- Joins three folding legs, a column and a swivel socket in a tabletop telescope's tripod.
- Datum: centre of the top face. The socket's 16 mm round base sits there. Its M8 stud, 14 mm long, passes down the axis and draws up an 11.9 mm column from below; it needs at least 8 mm inside the column.
- Three leg hinges at 120°, on M4 studs lying crosswise, 20 mm from the axis and 5.5 mm below the datum.
- Each leg ends in a fork: cheeks 12.1 mm apart inside, round eyes of 4.2 mm radius, floor 14 mm from the hinge. It swings from 1° to 29° outward.
- Load per hinge: 71 N up and 49 N inward. Springs also squeeze the cheeks together with 147 N.
- Dry rooms, always in view.
- 800 a year.

The hub is a plate with three solid lugs, investment-cast in brass CC754S, then drilled and milled on the lugs' broad faces. Turned and milled from 55 mm bar, it would lose nearly three quarters of the metal.

The lugs are 12 mm wide, which leaves 0.1 mm in the forks and a broad face for the springs to press on. Casting alone holds that width only to about ±0.1 mm, so they are cast slightly over and milled to 12 mm where the forks bear. They are 11 mm high, with the 4.2 mm hinge hole halfway, so 3.4 mm of metal stands above and below it. Their furthest corner is under 10 mm from the hinge and clears the fork's floor at 14 mm.

The plate is 28 mm across and stays at least 1.8 mm inside the fork eyes. At 3.5 mm thick it leaves 10.5 mm of stud for the column. Bending is worst at the edge of the socket's base: (71 × 12 − 49 × 3.75) N mm over 47 mm³, about 14 MPa. The lugs' outer upright edges are rounded by 0.6 mm.

CAD program (FreeCAD, mm):

```python
"""Hub."""

import FreeCAD as App
import Part
from FreeCAD import Vector

M4_CLEAR = 4.2
M8_CLEAR = 8.2
HUB_D, HUB_T, LUG_W, LUG_H, LUG_FROM, LUG_TO, HINGE_R = 28, 3.5, 12, 11, 12, 26.5, 20

lug = Part.makeBox(LUG_TO - LUG_FROM, LUG_W, LUG_H, Vector(LUG_FROM, -LUG_W / 2, -LUG_H))
outer_edges = [
    e for e in lug.Edges
    if e.BoundBox.XMin > LUG_TO - 0.01 and e.BoundBox.ZLength > LUG_H - 0.01
]
lug = lug.makeFillet(0.6, outer_edges)
hinge_hole = Part.makeCylinder(
    M4_CLEAR / 2, 2 * LUG_W, Vector(HINGE_R, -LUG_W, -LUG_H / 2), Vector(0, 1, 0)
)
lug = lug.cut(hinge_hole)

hub = Part.makeCylinder(HUB_D / 2, HUB_T, Vector(0, 0, -HUB_T))
hub = hub.cut(Part.makeCylinder(M8_CLEAR / 2, HUB_T, Vector(0, 0, -HUB_T)))
for angle in (0, 120, 240):
    hub = hub.fuse(lug.rotated(Vector(0, 0, 0), Vector(0, 0, 1), angle))

result = hub.removeSplitter()
Part.show(result)
```
